One of a robot's wrist motors drives its shaft through a bellows coupling and so stands off the elbow housing. This part bridges the gap. Distances are from the housing's outer wall, positive outward.

- Motor face at 44 mm: 60 mm square, spigot 50 × 3 mm, four M5 holes on a 70 mm circle. An O-ring of 54 × 1.5 mm lies in a groove of this face, round the spigot.
- Housing: bore 50 mm through a wall of about 11 mm, with the same four M5 positions tapped. An O-ring lies in the bore's mouth.
- Coupling: 28 mm across, from 32 mm to −2 mm. One set screw lies 7 mm out and must be reachable after assembly.
- A ball bearing 24 mm outside and 5 mm wide, from −5 to −10 mm, carries a tubular shaft and must float lengthwise.
- Neighbouring motor: also 60 mm square, 65 mm away, centre to centre. It shifts up to 0.75 mm either way to tension its belt.
- Torque: 5.6 N m. The inside is under purge air.

Three things have to share one axis here: the motor's spigot, the housing's bore and the bearing. I mill the piece from 6061-T6 in two set-ups, one from each end, so that only one re-clamping stands between them. The hole in its side is drilled and tapped in a third, on which no fit depends.

The body is 60 mm square like the motor, which leaves 5 mm to the next one, or 4.25 mm when that is shifted fully this way. It is 44 mm long. A 50 mm recess, 4 mm deep, takes the motor's spigot. A spigot of 49.97 mm reaches 11 mm into the housing.

A 40 mm bore clears the 28 mm coupling by 6 mm all round. It ends 3 mm inside the spigot, and from there a 24 mm seat carries the bearing. The seat is 8 mm long for a 5 mm bearing, so the ring can float.

Long M5 screws pass through all four corners and clamp motor and spacer together. An M8 hole in one side, 7 mm from the wall, gives a key access to the coupling's screw. A plug then shuts it and keeps the purge air in.

The model, in CadQuery:

```python
"""Motor spacer. z = 0 is the housing's outer wall, and z runs into the housing, against the brief's distances: the motor's face is at z = -44."""

import cadquery as cq

CLEAR = {3: 3.4, 4: 4.5, 5: 5.5, 6: 6.6, 8: 9, 16: 18}
SLIP = 0.03
LEAD = 0.5  # lead-in of a seat

MOTOR_SQUARE = 60
MOTOR_SPIGOT = 50
MOTOR_PCD = 70
MOTOR_SCREW = 5

SPACER = 44
SPACER_SPIGOT = 11

# body and spigot
body = (
    cq.Workplane("XY")
    .rect(MOTOR_SQUARE, MOTOR_SQUARE)
    .extrude(-SPACER)
    .edges("|Z")
    .fillet(3)
    .faces(">Z")
    .workplane()
    .circle((MOTOR_SPIGOT - SLIP) / 2)
    .extrude(SPACER_SPIGOT)
)

# motor end: room for the coupling, motor spigot
body = (
    body.faces("<Z")
    .workplane()
    .hole(40, SPACER + 3)
    .faces("<Z")
    .workplane()
    .hole(MOTOR_SPIGOT, 4)
    .faces("<Z")
    .edges(cq.selectors.RadiusNthSelector(-1))
    .chamfer(LEAD)
)

# spigot end: bearing 6802
body = (
    body.faces(">Z")
    .workplane()
    .hole(24, SPACER_SPIGOT - 2)
    .faces(">Z")
    .edges(cq.selectors.RadiusNthSelector(0))
    .chamfer(LEAD)
)

# screws
body = (
    body.faces("<Z")
    .workplane()
    .polarArray(MOTOR_PCD / 2, 45, 360, 4)
    .hole(CLEAR[MOTOR_SCREW])
)

# plug over the coupling's screw
key_hole = cq.Workplane("YZ", origin=(MOTOR_SQUARE / 2, 0, -7)).circle(8 / 2).extrude(-11)

result = body.cut(key_hole)
```
